- Last stop of a welding robot's swivel. A dog on the turning head pushes this piece aside until it meets a crush ring, left or right, so the head keeps its full turn.
- Datum: the pivot's axis and seat. Pivot: shoulder screw, 10 across, shoulder 6 long, head 16 across.
- The dog, 24 across, circles at radius 218 about an axis 302 from the pivot. It reaches down to 1.5 above the seat.
- At 19.5° of swing the flank must touch a ring 40 across and 12 high. The ring's centre lies 68 along the piece and 32.5 off its centre line.
- At the end of a crash the ring pushes with 55 kN, 77 from the pivot and spread over 30. The dog then bears at 92.
- Room: 107 from the pivot toward the base's drum, 15 high.
- Replaced after a crash. 900 a year.

The ring's position fixes the half width: 32.5 − 20 = 12.5, so the lever is 25 wide. At 12 thick it covers the ring's full height.

In a crash the dog gives 55 × 77 / 92 = 46 kN and the pivot 9 kN. The bending peaks about 67 from the pivot, near 580 N m. A 25 × 12 section of S355 yields at its skin under 444 N m, but forms a hinge only at 666. The lever takes a slight set and still holds, which is acceptable for a piece that is replaced afterwards.

That allows plain bright bar, sawn to 116 and zinc plated. It reaches 103 beyond the pivot, 11 past the dog's last contact. A 17 mm counterbore sinks most of the screw's head and leaves 5.8 under it, so the lever swings with 0.2 of play. The pivot hole is reamed to 10.

The model, in build123d:

```python
"""Stop lever."""

import math
from collections import namedtuple
from build123d import *

def box_of(u0, u1, v0, v1, r):
    return [(u0, v0, r), (u1, v0, r), (u1, v1, r), (u0, v1, r)]


LEAD_IN = 0.5
STOP_BAR = 25
PAD_WIDTH = 12
LEVER_SPAN = (-13, 103)
PIVOT_D, PIVOT_GRIP = 10, 6


def outline(corners):
    """A face from corners (u, v) or (u, v, radius)."""
    points, ends, edges = [Vector(c[0], c[1]) for c in corners], [], []
    for k, p in enumerate(points):
        r = corners[k][2] if len(corners[k]) > 2 else 0
        a, b = (points[k - 1] - p).normalized(), (points[(k + 1) % len(points)] - p).normalized()
        half = math.acos(max(-1, min(1, a.dot(b)))) / 2
        ends.append((p + a * (r / math.tan(half)), p + (a + b).normalized() * (r / math.sin(half) - r), p + b * (r / math.tan(half))) if r else (p, None, p))
    for (first, middle, last), following in zip(ends, ends[1:] + ends[:1]):
        if middle is not None:
            edges.append(Edge.make_three_point_arc(first, middle, last))
        if (following[0] - last).length > 1e-6:
            edges.append(Edge.make_line(last, following[0]))
    face = Face(Wire(edges))
    return face if face.normal_at().Z > 0 else -face


def prism(plane, corners, start, end, edge=0):
    with BuildPart() as body:
        extrude(plane.offset(start) * outline(corners), end - start, dir=plane.z_dir)
        if edge:
            levels = body.edges().group_by(Axis(plane.origin, plane.z_dir))
            fillet(levels[0] + levels[-1], edge)
    return body.part


def revolved(corners, place=Location()):
    with BuildPart() as body:
        revolve(Plane.XZ * outline(corners), Axis.Z)
    return body.part.moved(place)


Cut = namedtuple("Cut", "kind mouths size depth through cored fit lift pitch", defaults=(False, 0, False, 0, 0))


def mouths(place, z=0, side=1, spots=((0, 0),)):
    return [place * Pos(u, v, z) * Rot(0 if side > 0 else 180, 0, 0) for u, v in spots]


def reamed(at, d, depth, through=False):
    return Cut("ream", at, d, depth, through)


def bored(at, d, depth, cored=0, fit=False, lift=0):
    """A round pocket. cored: the hole that is there before; lift: how far metal may stand above the mouth."""
    return Cut("bore", at, d, depth, cored=cored, fit=fit, lift=lift)


def cutter(cut):
    """What one feature takes away."""
    r, depth = cut.size if cut.kind == "face" else cut.size / 2, cut.depth
    if cut.kind == "face":
        return prism(Plane.XY, cut.size, 0, cut.lift)
    if cut.kind == "spigot":
        return revolved([(cut.cored / 2 - LEAD_IN, 0), (cut.cored / 2, -LEAD_IN), (cut.cored / 2, -depth), (r, -depth), (r, 0)])
    mouth = [(r + LEAD_IN, 0), (r, -LEAD_IN)] if cut.fit else [(r, cut.lift)]
    floor = [(0, -depth)]
    if cut.kind == "tap" and not cut.through:
        floor = [(r - cut.pitch / 2, -depth), (r - cut.pitch / 2, -depth - 2 * cut.pitch), (0, -depth - 2 * cut.pitch)]
    return revolved([(0, mouth[0][1]), *mouth, (r, -depth), *floor])


def machine(cuts):
    """Takes the features from the part that is being built."""
    if cuts:
        add([tool.moved(mouth) for cut in cuts for tool in [cutter(cut).solid()] for mouth in cut.mouths], mode=Mode.SUBTRACT)


GROUND = Location()
LEVER_CUTS = [bored(mouths(GROUND, PAD_WIDTH), 17, PAD_WIDTH - PIVOT_GRIP + 0.2), reamed(mouths(GROUND, PIVOT_GRIP - 0.2), PIVOT_D, PIVOT_GRIP, through=True)]

with BuildPart() as lever:
    extrude(outline(box_of(*LEVER_SPAN, -STOP_BAR / 2, STOP_BAR / 2, 0)), PAD_WIDTH)
    machine(LEVER_CUTS)

result = lever.part
```
